- Fills the gap under a ball screw's bearing housing, so that the screw lies in one plane with its guide rails. The rails' axis is 27 mm above the seat, the housing's 25 mm above its own foot.
- Two kinds of housing are used in each machine, and one part should fit both. Datum: the middle of the foot.
- Fixed housing: foot 60 x 25 mm, four M6 screws at ±23 mm across and ±6.5 mm along.
- Floating housing: foot 60 x 20 mm, two M6 screws at ±23 mm across, on the middle line.
- The fixed housing passes up to 2100 N of thrust along the screw into its seat by clamping.
- Welded seats vary, so other thicknesses must be easy to make.
- Dry workshop; unpainted seats; 40 a year.

The gap is 27 - 25 = 2 mm, a stock sheet thickness, so a flat laser-cut piece of S235 does it. The same outline cut from 1 to 3 mm sheet, with foil added, covers seats that welding has moved. Steel rather than plastic keeps the screws' clamping force, which carries the 2100 N. It is zinc-plated, since paint would add thickness and creep under the screws.

The outline is the larger foot, 60 x 25 mm. In place of six holes there are two slots, 46 mm apart, 6.6 mm wide and 19.6 mm long. Their ends take the fixed housing's four screws, and their middles the floating housing's two. That leaves 2.7 mm of steel at each end of a slot, which is enough for a piece that is only squeezed.

The part in FreeCAD (millimetres):

```python
"""Housing shim."""

import FreeCAD as App
import Part
from FreeCAD import Vector

CLEAR = {3: 3.4, 4: 4.5, 5: 5.5, 6: 6.6}


def pair(middle, apart):
    return (middle - apart / 2, middle + apart / 2)


RAIL_HEIGHT = 27
HOUSING_W = 60
HOUSING_CENTRE = 25
HOUSING_BOLTS = 46
HOUSING_L = 25
HOUSING_ROWS = (6, 19)
SHIM_T = RAIL_HEIGHT - HOUSING_CENTRE  # picked at fitting from sheet of 1 to 3 mm and foil


def slot(x, apart, width):
    """Slot along y, centred on (x, 0), as a solid through the shim."""
    r = width / 2
    low, high = pair(0, apart)
    a, b = Vector(x + r, low, 0), Vector(x + r, high, 0)
    c, d = Vector(x - r, high, 0), Vector(x - r, low, 0)
    wire = Part.Wire([
        Part.LineSegment(a, b).toShape(),
        Part.Arc(b, Vector(x, high + r, 0), c).toShape(),
        Part.LineSegment(c, d).toShape(),
        Part.Arc(d, Vector(x, low - r, 0), a).toShape(),
    ])
    return Part.Face(wire).extrude(Vector(0, 0, SHIM_T))


part = Part.makeBox(HOUSING_W, HOUSING_L, SHIM_T, Vector(-HOUSING_W / 2, -HOUSING_L / 2, 0))
for x in pair(0, HOUSING_BOLTS):
    part = part.cut(slot(x, HOUSING_ROWS[1] - HOUSING_ROWS[0], CLEAR[6]))  # BK12 and BF12 feet

result = part
Part.show(result)
```
